We need the first gear of an ankle drive, 20 a year. It turns at up to 45 rpm, mostly back and forth, and carries 10 N m at worst.

It meshes with an idler of 28 teeth, module 1, 20 degree pressure angle, on a centre distance of 26 mm. Zero is the shoulder that the pinion stands on, 15 mm in diameter. The idler's teeth span 0 to 5 mm. From the shoulder rises a driving hexagon, 9.94 mm across flats, turned down to 11.3 mm across its corners and 4.8 mm long, with an M4 thread in its end; a 12 mm washer will hold the pinion down. A cover lies at 10 mm.

The torque reverses at every step, so the seat must not work loose. The teeth are greased but not enclosed.

The centre distance fixes the count: 2 x 26 − 28 = 24 teeth, so 24 mm pitch diameter and 26 over the tips.

The tooth force is 10 / 0.012 = 833 N. With a face of 5 mm, equal to the idler's, bending at the root is about 833 / (5 x 1 x 0.34) = 490 MPa. That calls for 16MnCr5, case-hardened after hobbing. The case stays thin, about 0.2 mm, so that the narrow tooth tips keep a tough core.

The bore is a broached hexagon, 10 mm across flats. Retaining compound fills the 0.06 mm of play and stops knocking when the torque reverses. Its corners are rounded to 0.5 mm against cracks, and 5 mm of steel remains between them and the tooth roots.

Being 5 mm wide on a 4.8 mm hexagon, the pinion stands 0.2 mm proud, so the washer clamps it. Both faces are ground. The teeth are thinned by 0.06 mm for backlash.

The model, in CadQuery:

```python
"""Pinion. The shoulder that it stands on, the brief's zero, lies at z = 11."""

import math
import cadquery as cq

MODULE, PRESSURE_ANGLE, BACKLASH = 1, 20, 0.06
PINION_TEETH = 24
GEAR_H, GEAR_W, ROOT_R = 11, 5, 0.5


def polar(r, angle):
    return r * math.cos(math.radians(angle)), r * math.sin(math.radians(angle))


ADAPTER_HEX = 10


def hexagon(across_flats, corner=ROOT_R):
    return cq.Sketch().regularPolygon(across_flats / 2 / math.cos(math.pi / 6), 6, angle=30).vertices().fillet(corner)


def gear_outline(plane, teeth):
    """Involute teeth, the first one on the x axis."""
    r, alpha = MODULE * teeth / 2, math.radians(PRESSURE_ANGLE)
    base, root, tip = r * math.cos(alpha), r - 1.25 * MODULE, r + MODULE
    involute = lambda a: math.tan(a) - a
    half = lambda q: math.degrees((math.pi * MODULE / 2 - BACKLASH) / (2 * r) + involute(alpha) - involute(math.acos(min(base / q, 1))))
    start = root + 0.45 * MODULE
    flank = [(q, half(q)) for q in (start + (tip - start) * i / 4 for i in range(5))]
    foot = min(half(start) + math.degrees(0.33 * MODULE / root), 0.95 * 180 / teeth)
    outline = plane.moveTo(*polar(root, -foot))
    for k in range(teeth):
        a, pitch = 360 * k / teeth, 360 / teeth
        outline = (
            outline
            .radiusArc(polar(start, a - half(start)), 0.5 * MODULE)
            .spline([polar(q, a - h) for q, h in flank[1:]], includeCurrent=True)
            .threePointArc(polar(tip, a), polar(tip, a + half(tip)))
            .spline([polar(q, a + h) for q, h in flank[-2::-1]], includeCurrent=True)
            .radiusArc(polar(root, a + foot), 0.5 * MODULE)
            .threePointArc(polar(root, a + pitch / 2), polar(root, a + pitch - foot))
        )
    return outline.close()


base_plane = cq.Workplane("XY", origin=(0, 0, GEAR_H))
bore = base_plane.placeSketch(hexagon(ADAPTER_HEX)).extrude(GEAR_W)
gear = gear_outline(base_plane, PINION_TEETH).extrude(GEAR_W).cut(bore)

result = gear
```
